Nine needle rollers, 4 x 34.8 mm, carry a castor wheel. They run on a 12 mm sleeve inside a 20.2 mm bore, with their centres on a 16.1 mm circle. They must stay evenly spaced and parallel.

Two of these parts go into each wheel, one from each end, so we need 200,000 a year. The end caps close the bore 20 mm either side of the wheel's middle.

The rollers and both parts are put together on the bench and slid into the wheel as one unit. The sleeve goes in last, so until then the rollers must not fall inwards or outwards. The part carries no wheel load. It runs in grease at walking pace, in damp air. We would like a mould without moving cores.

As it only spaces the rollers, the part can be plastic. I choose acetal, which slides well on steel and hardly swells in damp air.

Each piece is a ring 19.6 mm long, open at the wheel's middle and closed at its outer end. All nine seats therefore pull straight off a core. The two meet mouth to mouth, and their 17.6 mm seats give each roller 35.2 mm, 0.4 mm more than its length.

The seats are round, 4.4 mm at the mouth, and break through both the inside and the outside of the ring, so the rollers can touch sleeve and bore. The openings are only 3.6 mm wide at the mouth and 3.3 mm at the bottom, so a 4 mm roller cannot drop out either way.

About 1.1 mm of wall is left between seats. The ring runs clear of sleeve and bore. Draft is 0.5 degrees; at 0.75 the closed end would pinch the rollers.

The model, in CadQuery:

```python
"""Roller cage."""

from math import radians, sqrt, tan
import cadquery as cq

SLEEVE_D = 12
ROLLER_D = 4
ROLLERS = 9
ROLLER_PLAY = 0.05
ROLLER_R = (SLEEVE_D + ROLLER_D) / 2 + ROLLER_PLAY
CAGE_IN_R, CAGE_OUT_R, CAGE_L, CAGE_DRAFT = 6.7, 9.8, 19.6, 0.5
POCKET_D, POCKET_L, LIP_GAP = 4.4, 17.6, 3.6  # at the mouth

lean = tan(radians(CAGE_DRAFT)) * CAGE_L
cage = (
    cq.Workplane("XZ")
    .polyline([(CAGE_IN_R, 0), (CAGE_OUT_R, 0), (CAGE_OUT_R - lean, CAGE_L), (CAGE_IN_R - lean, CAGE_L)])
    .close()
    .revolve(360, (0, 0, 0), (0, 1, 0))
)

# round pocket with a straight slot through it, radially along x
r, g = POCKET_D / 2, LIP_GAP / 2
lip_x = sqrt(r**2 - g**2)
pocket = (
    cq.Workplane("XY")
    .moveTo(r, -g)
    .lineTo(r, g)
    .lineTo(lip_x, g)
    .threePointArc((0, r), (-lip_x, g))
    .lineTo(-r, g)
    .lineTo(-r, -g)
    .lineTo(-lip_x, -g)
    .threePointArc((0, -r), (lip_x, -g))
    .close()
    .extrude(POCKET_L, taper=CAGE_DRAFT)
)
pockets = (
    cq.Workplane("XY")
    .polarArray(ROLLER_R, 0, 360, ROLLERS)
    .eachpoint(lambda loc: pocket.val().moved(loc))
)

result = cage.cut(pockets)
```
